When a tape cartridge has been lowered into its drive, its floor must come to rest exactly 2.6 mm above the top of a steel deck 1.2 mm thick. Two locating pins near the front fix its position and carry that end; design the plain support for the other end, used at two points 43.5 mm either side of the middle. The carrier's sheet floor sinks round each support through a 5 mm hole. Springs press the cartridge down with about 6 N in all, 30,000 times in the drive's life. With two in each of 20,000 drives, 40,000 are wanted a year.

This support only sets a height; the front pins already fix the position, so it has a flat top and no locating tip.

It is cold headed from steel wire, nickel plated and riveted into the deck. At 40,000 a year heading is quick and wastes no material, and a rivet takes less room than a screw.

The body is 4 mm across, which leaves 0.5 mm all round in the carrier's 5 mm hole. The top edge has a 0.3 mm chamfer, so the carrier slips over it and the cartridge does not catch. That leaves a flat of 3.4 mm, or 9.1 mm². Even if two supports took the whole 6 N, the pressure would be 3 / 9.1 = 0.33 MPa, harmless to a plastic shell.

The 2.2 mm tail passes through the deck and is spread below it. The step from 4 to 2.2 mm rests on the deck's top and sets the 2.6 mm height, whatever the riveting does underneath.

The model, in CadQuery:

```python
"""Height pin."""

import cadquery as cq

DECK_T = 1.2
DECK_TOP = 7.4
SEAT = 10


def turned(*profile):
    """A round piece from its (radius, z) outline."""
    return cq.Workplane("XZ").polyline(profile).close().revolve(360, (0, 0), (0, 1))


def riveted(d, sheet, upper):
    """A post whose tail of diameter d passes a sheet below z = 0 and is spread to a cone under it."""
    r, head_r, head_h = d / 2, 0.7 * d, min(0.45, 0.6 * sheet)
    tail = [(0, -sheet - head_h), (r, -sheet - head_h), (head_r, -sheet), (r, -sheet)]
    return turned(*tail, (r, 0), *upper, (0, upper[-1][1]))


# tail, sheet, outline above the sheet
result = riveted(2.2, DECK_T, [(2, 0), (2, SEAT - DECK_TOP - 0.3), (1.7, SEAT - DECK_TOP)])
```
